A bench instrument of up to 10 kg stands on this shell, which closes it from below and lets in about 95 m³/h of cooling air through its flanks without admitting fingers. With x from the centreline, y back from the nose and z from the bench, the steel chassis floor rests on it at z 25.5, with M3 threads at x ±70, y 101 and 421; the upper shell's bosses end at x ±88, y 38, z 82, and its edge climbs from z 47 at the nose to about 169 at the tail. Two plinths screw on at z 14, at x ±45, y 101 and 426; the front one is a closed tray over y 21 to 132. The chassis' rear panel, 180 mm wide at y 457, must stay bare for fan and mains inlet, and a clock cell at x -12, y 52 needs access from below; 4,000 a year.

Air openings, screw wells and a curved outside in one piece point to injection moulding, here in flame-retardant PC-ABS with 3 mm walls. The sides lean outward by about 5 degrees, which frees the core; moving blades form the slots in the flanks.

Each flank has nine slanted slots 4 mm high. Together they open about 105 cm² before ribs, so 95 m³/h enters at some 2.5 m/s. Six upright ribs a side reach past the seam to line up the upper shell, and four of them tie the slats.

Six hollow wells rise from the sole. Four end at z 25.5 and bear the chassis directly, so the weight goes straight into the sole; two rise to z 82 for the nose. Every screw head seats 2.5 mm below its well's top.

The rear is notched to bare the panel, and two jambs and a sill close the shell round it. A 40 mm square hatch opens under the clock cell, and the front plinth covers it.

The model, in FreeCAD:

```python
"""Lower shell. Here y is 0 at 236 mm behind the nose; x and z are as in the brief."""

import math
import FreeCAD as App
import Part
from FreeCAD import Vector

WALL = 3
THIN = 2.5
ROOT_R = 0.6
BELT = (132.5, -236, 239, 16, 1700)
SOLE = (119, -221, 232.5, 14, 3300)
WAIST_Y, NOSE_R, TAIL_R = 30, 400, 2500
SOLE_Z, BELT_Z, BELT_DRAFT, SKY = 14, 40, 1.5, 260
SEAM = ((-300, 38), (-236, 47), (-200, 58), (-112, 94), (-5, 128), (120, 157), (300, 174))
LOUVRE_TOE, LOUVRE_SLOPE, LOUVRE_STEP, LOUVRES, LOUVRE_END, RECESS = -82, 20, 31, 9, 212, 2.5
RIBS_Y, JAMB_X, SILL_Z = (-140, -65, 0, 55, 110, 165), 92.6, 32
PLINTH_SCREWS = [(x, y) for x in (-45, 45) for y in (-135, 190)]
FLOOR_SCREWS = [(x, y) for x in (-70, 70) for y in (-135, 185)]
NOSE_SCREWS, NOSE_Z = [(-88, -198), (88, -198)], 82
HATCH, HATCH_W = (-12, -184), 40  # under the clock cell
PILOT = 2.4
COARSE = 4
BOSS = 6.4
SEAT_Z = 190
TRAY_Z = 25.5
PANEL_Y = 221
PANEL_TOP = 172


def tan(degrees):
    return math.tan(math.radians(degrees))


def spline(points, parameters):
    curve = Part.BSplineCurve()
    curve.interpolate(Points=points, Parameters=[float(p) for p in parameters])
    return curve


def height(line, y):
    """The height of a smooth side line at y."""
    return spline([Vector(*p) for p in line], [p[0] for p in line]).value(y).y


def around(points, normal, radius):
    """The wire that runs round a convex row of points, at a distance of radius."""
    edges = []
    for a, b, c in zip(points, points[1:] + points[:1], points[2:] + points[:2]):
        d1, d2 = (b - a).normalize(), (c - b).normalize()
        out1, out2 = d1.cross(normal) * radius, d2.cross(normal) * radius
        edges.append(Part.LineSegment(a + out1, b + out1).toShape())
        edges.append(Part.Arc(b + out1, b + (d1 - d2).normalize() * radius, b + out2).toShape())
    return Part.Wire(edges)


def drafted(points, radius, axis, z0, z1, angle=1, true_at=None):
    """A prism round the points, from z0 to z1 along the axis, that narrows toward z1; it has its nominal size at z0, or at true_at."""
    way = math.copysign(1, z1 - z0)
    true_z = z0 if true_at is None else true_at
    ends = [around([p + axis * z for p in points], axis, radius - way * (z - true_z) * tan(angle)) for z in (z0, z1)]
    return Part.makeLoft(ends, True, True)


def pad(at, size, radius, z0, z1, angle=1, true_at=None):
    x, y = size[0] / 2 - radius, size[1] / 2 - radius
    points = [Vector(at[0] + i * x, at[1] + j * y, 0) for i, j in ((-1, -1), (1, -1), (1, 1), (-1, 1))]
    return drafted(points, radius, Vector(0, 0, 1), z0, z1, angle, true_at)


def peg(at, d, z0, z1, angle=0.6):
    """A boss or a core pin, d across at its free end z0, that widens toward z1."""
    length = abs(z1 - z0)
    return Part.makeCone(d / 2, d / 2 + length * tan(angle), length, Vector(*at, z0), Vector(0, 0, z1 - z0))


def rod(at, d, z0, z1):
    return Part.makeCylinder(d / 2, z1 - z0, Vector(*at, z0))


def corners(shape):
    """The sharp outside edges of a shape, up to SEAT_Z."""
    found = {}
    for face in shape.Faces:
        for edge in face.Edges:
            if edge.Degenerated:
                continue
            middle = edge.valueAt(sum(edge.ParameterRange) / 2)
            normal = face.normalAt(*face.Surface.parameter(middle))
            found.setdefault(edge.hashCode(), (edge, middle, []))[2].append(normal)
    sharp = []
    for edge, middle, normals in found.values():
        tangent = edge.tangentAt(sum(edge.ParameterRange) / 2)
        if edge.Orientation == "Reversed":
            tangent = tangent * -1
        if normals[0].cross(normals[-1]).dot(tangent) > 0.7 and middle.z <= SEAT_Z:
            sharp.append(edge)
    return sharp


def outline(*points):
    points = [Vector(*p) for p in points]
    return Part.Face(Part.makePolygon(points + points[:1]))


def arc(centre, radius, start, end):
    """The arc round centre from the direction of start to that of end."""
    a, b = (start - centre).normalize(), (end - centre).normalize()
    return Part.Arc(centre + a * radius, centre + (a + b).normalize() * radius, centre + b * radius)


def plan(half, nose, tail, corner, side, inset=0):
    """The arcs of a barrel-shaped outline, seen from above, anticlockwise from the nose."""
    r = max(corner - inset, 2)
    circles = [
        (Vector(0, nose + NOSE_R, 0), NOSE_R - inset),
        (Vector(half - side, WAIST_Y, 0), side - inset),
        (Vector(0, tail - TAIL_R, 0), TAIL_R - inset),
        (Vector(side - half, WAIST_Y, 0), side - inset),
    ]
    following = circles[1:] + circles[:1]
    bends = []  # the centres of the rounded corners
    for (a, ra), (b, rb) in zip(circles, following):
        d = (b - a).Length
        way = (b - a).normalize()
        along = (d ** 2 + (ra - r) ** 2 - (rb - r) ** 2) / (2 * d)
        bends.append(a + way * along + Vector(-way.y, way.x, 0) * math.sqrt((ra - r) ** 2 - along ** 2))
    arcs = []
    for k, (centre, radius) in enumerate(circles):
        bend = bends[k]
        arcs.append(arc(centre, radius, bends[k - 1], bend))
        arcs.append(arc(bend, r, bend * 2 - centre, bend * 2 - following[k][0]))
    return arcs


def ring(arcs, lift):
    """Points along each arc of a plan, each moved by lift."""
    rows = []
    for a in arcs:
        n = 32 if a.length() > 280 else 6
        u0, u1 = a.FirstParameter, a.LastParameter
        rows.append([Vector(*lift(a.value(u0 + (u1 - u0) * k / n))) for k in range(n + 1)])
    return rows


def level(rows, z):
    return [[Vector(p.x, p.y, z) for p in row] for row in rows]


def skin(*rings):
    """A solid ruled from ring to ring."""
    wires = [Part.Wire([spline(row, range(len(row))).toShape() for row in rows]) for rows in rings]
    return Part.makeLoft(wires, True, True)


def belt(inset):
    wires = []
    for z in (10, 238):
        arcs = plan(*BELT, inset + (z - BELT_Z) * tan(BELT_DRAFT))
        wires.append(Part.Wire([a.toShape() for a in arcs]).translated(Vector(0, 0, z)))
    return Part.makeLoft(wires, True, True)


def under_seam(lift):
    points = [Vector(-200, y, z + lift) for y, z in SEAM]
    seam = Part.BSplineCurve()
    seam.interpolate(points)
    rest = Part.makePolygon([points[-1], Vector(-200, SEAM[-1][0], -60), Vector(-200, SEAM[0][0], -60), points[0]])
    return Part.Face(Part.Wire([seam.toShape()] + rest.Edges)).extrude(Vector(400, 0, 0))


def hull(inset, floor):
    """The lower shell's plain form, from the sole out to the belt."""
    def to_seam(p):
        z = height(SEAM, p.y) + 1.5
        lean = (z - BELT_Z) * tan(BELT_DRAFT)
        return p.x * (1 - lean / BELT[0]), p.y * (1 - lean / BELT[2]), z
    seam = ring(plan(*BELT, inset), to_seam)
    return skin(ring(plan(*SOLE, inset), lambda p: (p.x, p.y, floor)), seam, level(seam, SKY))


def louvre_z(y, k=0):
    return SOLE_Z + (y - LOUVRE_TOE - k * LOUVRE_STEP) * tan(LOUVRE_SLOPE)


def lower_form(inset):
    """The hull, with the louvred field sunk into it."""
    side = outline((-170, -150, louvre_z(-150) + inset), (-170, 300, louvre_z(300) + inset), (-170, 300, -20), (-170, -150, -20))
    field = side.extrude(Vector(340, 0, 0))
    return hull(inset, SOLE_Z + inset).cut(field.cut(hull(inset + RECESS, SOLE_Z - 2)))


def louvre_slots(side):
    slots = []
    for k in range(LOUVRES):
        ends = [Vector(0, y, louvre_z(y, k + 0.35)) for y in (LOUVRE_TOE + (k + 1.05) * LOUVRE_STEP, LOUVRE_END)]
        slots.append(drafted(ends, 2, Vector(1, 0, 0), side * 140, side * 95, 1, side * 115))
    return slots


def rear_notch():
    """Bares the chassis' rear panel."""
    y = PANEL_Y - 3
    return outline((-84, y, 46), (84, y, 46), (93, y, 200), (-93, y, 200)).extrude(Vector(0, 60, 0))


def lower_ribs(places):
    """They tie the slats, and their tips line up the two shells."""
    ribs = []
    for y in places:
        top = height(SEAM, y) + 5
        ends = (
            (SOLE[0] - (y - WAIST_Y) ** 2 / (2 * SOLE[4]) - 11, SOLE_Z + 2, 0.5 + (top - SOLE_Z) * tan(0.55)),
            (BELT[0] - (y - WAIST_Y) ** 2 / (2 * BELT[4]) - 11, top, 0.5),
        )
        for s in (-1, 1):
            face = outline(*[(s * x, y + k * w, z) for k in (-1, 1) for x, z, w in ends[::k]])
            ribs.append(face.extrude(Vector(s * 10, 0, 0)))
    return ribs


def panel_ribs():
    """Two jambs and a sill that close the shell round the rear panel."""
    jambs = [pad((s * JAMB_X, PANEL_Y + 8), (1, 22), 0.3, SOLE_Z + 2, PANEL_TOP, 0.55, PANEL_TOP) for s in (-1, 1)]
    sill = pad((0, PANEL_Y + 1.4), (2 * JAMB_X, 1.5), 0.3, SOLE_Z + 2, SILL_Z, 0.55, SILL_Z)
    return sill.multiFuse(jambs).removeSplitter()


def screw_wells():
    """(place, seat) of the screws that go in from below the lower shell."""
    return [(at, TRAY_Z) for at in FLOOR_SCREWS] + [(at, NOSE_Z) for at in NOSE_SCREWS]


def screw_well(at, z):
    """The room for a screw's head, with its upper edge rounded."""
    well = peg(at, 7, z - THIN, SOLE_Z - 1, 1)
    return well.makeFillet(ROOT_R, [e for e in well.Edges if e.BoundBox.ZMin > z - THIN - 0.01])


hollow = lower_form(WALL)
hollow = hollow.makeFillet(WALL / 2, corners(hollow))
hollow = hollow.cut(lower_ribs(RIBS_Y[:2]) + [panel_ribs()])  # the ribs that stand on unbroken wall
hollow = hollow.makeFillet(ROOT_R, corners(hollow))

shell = lower_form(0).common(under_seam(-0.2))
shell = shell.cut(hollow)
hatch = pad(HATCH, (HATCH_W, HATCH_W), 5, SOLE_Z - 1, SOLE_Z + 5)
shell = shell.cut([rear_notch(), *louvre_slots(-1), *louvre_slots(1), hatch])

rib_room = lower_form(WALL / 2).common(under_seam(-0.2)).fuse(belt(WALL + 0.3).cut(under_seam(-4)))
shell = shell.fuse(Part.makeCompound(lower_ribs(RIBS_Y)).common(rib_room)).removeSplitter()

bosses = [peg(at, 11.5, z, SOLE_Z + 1, 1) for at, z in screw_wells()]
bosses += [peg(at, BOSS, TRAY_Z - 2, SOLE_Z + 1) for at in PLINTH_SCREWS]
shell = shell.fuse(bosses).removeSplitter()
# the feet of the bosses, on the floor
feet = [e for e in shell.Edges if len(e.Vertexes) == 1 and not e.Degenerated and abs(e.CenterOfMass.z - SOLE_Z - WALL) < 0.01]
shell = shell.makeFillet(2 * ROOT_R, feet)

shell = shell.cut([screw_well(at, z) for at, z in screw_wells()])
shell = shell.cut([rod(at, COARSE, SOLE_Z, z + 1) for at, z in screw_wells()] + [rod(at, PILOT, SOLE_Z - 1, TRAY_Z) for at in PLINTH_SCREWS])

result = shell
Part.show(result)
```
